- Double gear in an actuator's train. It is also the clutch: pushed 4 mm toward z = 0 it must leave the motor's pinion but keep driving the next wheel. A spring returns it, at any tooth position.
- Datum: z from the actuator's back.
- Motor pinion: module 0.5, 14 teeth, shift +0.3, teeth at z 9.6 to 15.6 with the first 0.5 mm pointed; centre distance 15.5 mm.
- Next wheel: module 0.6, 60 teeth, shift -0.3, z 13.5 to 17.5; centre distance 22.2 mm.
- Turns on a 3 mm steel pin, between clips at z 9.8 and 19.5.
- Above z 18 it runs in an 11 mm recess.
- Motor: 60 rpm, 29 mN m at most.
- 5,000 pieces a year, greased for life, -20 to +45 °C.

The centre distances fix 48 teeth for the wheel and 14 for the pinion. What is left to choose is where the teeth lie along the pin. The wheel is 3 mm wide, z 10 to 13, so a 4 mm push takes its top to z 9, 0.6 mm clear of the motor's pinion. The gear's pinion is 6.5 mm long; pushed down, it still overlaps the next wheel by 2 mm. It is 10 mm across the tips and clears the recess.

On the way back the wheel's top edge meets the motor's pinion end on. Its last 0.5 mm therefore tapers to narrow points, which mostly find the gaps. But the points end in flats, 0.19 mm wide here and 0.25 mm on the motor's pinion, so over 0.44 mm of each 1.57 mm pitch, or 28% of positions, they land on each other. There the spring alone does not return the gear, as the brief asks: the wheel stays 3.4 mm short until it is turned by up to 2° against the motor's pinion, and then drops in. So the teeth of both gears must run out to an edge over that 0.5 mm, not to a flat. Their slopes then lie at most about 40° off the pin's direction (0.42 mm of half tooth in 0.5 mm), steep enough for the spring to slide one tooth off the other and turn the wheel into the gap. Whether the edges, as round as the moulds leave them, still catch when they meet dead centre must be tried on the first parts.

The torque here is 29 x 48 / 14 = 99 mN m, or 24 N on a pinion tooth. Over 4 mm of face that is roughly 28 MPa at the root, which moulded acetal bears, and it runs well on steel. The bore is 3.12 mm in the middle and drafted toward both ends.

The model, in FreeCAD:

```python
"""First gear."""

import math
import FreeCAD as App
import Part
from FreeCAD import Vector

DRAFT = 1
MESHES, SHIFT, BACKLASH = [(0.5, 14, 48), (0.6, 14, 60), (0.8, 12, 48), (1, 12, 56)], 0.3, 0.1
FIRST_Z = (10, 13, 19.5)
FIRST_WAIST = (FIRST_Z[0] + FIRST_Z[2]) / 2
POINT = 0.5
PIN_D = 3


def polar(r, angle, z):
    return Vector(r * math.cos(math.radians(angle)), r * math.sin(math.radians(angle)), z)


def gear(module, teeth, shift, z, slim=1):
    """A 20 degree spur gear with a tooth on +x. Each flank is an arc through three points of the involute; slim thins the teeth."""
    pitch, pressure = module * teeth / 2, math.radians(20)
    base, root, tip = pitch * math.cos(pressure), pitch + module * (shift - 1.25), pitch + module * (shift + 1)
    half = (module * (math.pi / 2 + 2 * shift * math.tan(pressure)) - BACKLASH / 2) / (2 * pitch) + math.tan(pressure) - pressure
    radii = base, (base + tip) / 2, tip
    flank = [(r, slim * math.degrees(half - math.tan(a := math.acos(base / r)) + a)) for r in radii]
    foot = flank[0][1]
    outline = []
    start = polar(root, -foot, z)
    for at in (360 * k / teeth for k in range(teeth)):
        rise = [polar(r, at - a, z) for r, a in flank]
        fall = [polar(r, at + a, z) for r, a in reversed(flank)]
        gap = polar(root, at + foot, z)
        end = polar(root, at + 360 / teeth - foot, z)
        outline += [
            Part.LineSegment(start, rise[0]).toShape(),
            Part.Arc(*rise).toShape(),
            Part.LineSegment(rise[2], fall[0]).toShape(),
            Part.Arc(*fall).toShape(),
            Part.LineSegment(fall[2], gap).toShape(),
            Part.LineSegment(gap, end).toShape(),
        ]
        start = end
    return Part.Wire(outline)


def pinion_of(mesh, z, slim=1):
    return gear(mesh[0], mesh[1], SHIFT, z, slim)


def wheel_of(mesh, z, slim=1):
    return gear(mesh[0], mesh[2], -SHIFT, z, slim)


low, step, high = FIRST_Z
sections = [wheel_of(MESHES[0], z, slim) for z, slim in ((low, 1), (step - POINT, 1), (step, 0.3))]
wheel = Part.makeLoft(sections, True, True)
pinion = Part.Face(pinion_of(MESHES[1], step)).extrude(Vector(0, 0, high - step))

# the bore is drafted from both ends
waist_r = (PIN_D + 0.12) / 2
end_r = waist_r + (high - FIRST_WAIST) * math.tan(math.radians(DRAFT * 0.6))
bore = Part.makeCone(end_r, waist_r, FIRST_WAIST - low, Vector(0, 0, low)).fuse(
    Part.makeCone(waist_r, end_r, high - FIRST_WAIST, Vector(0, 0, FIRST_WAIST))
)

result = wheel.fuse(pinion).cut(bore)
Part.show(result)
```
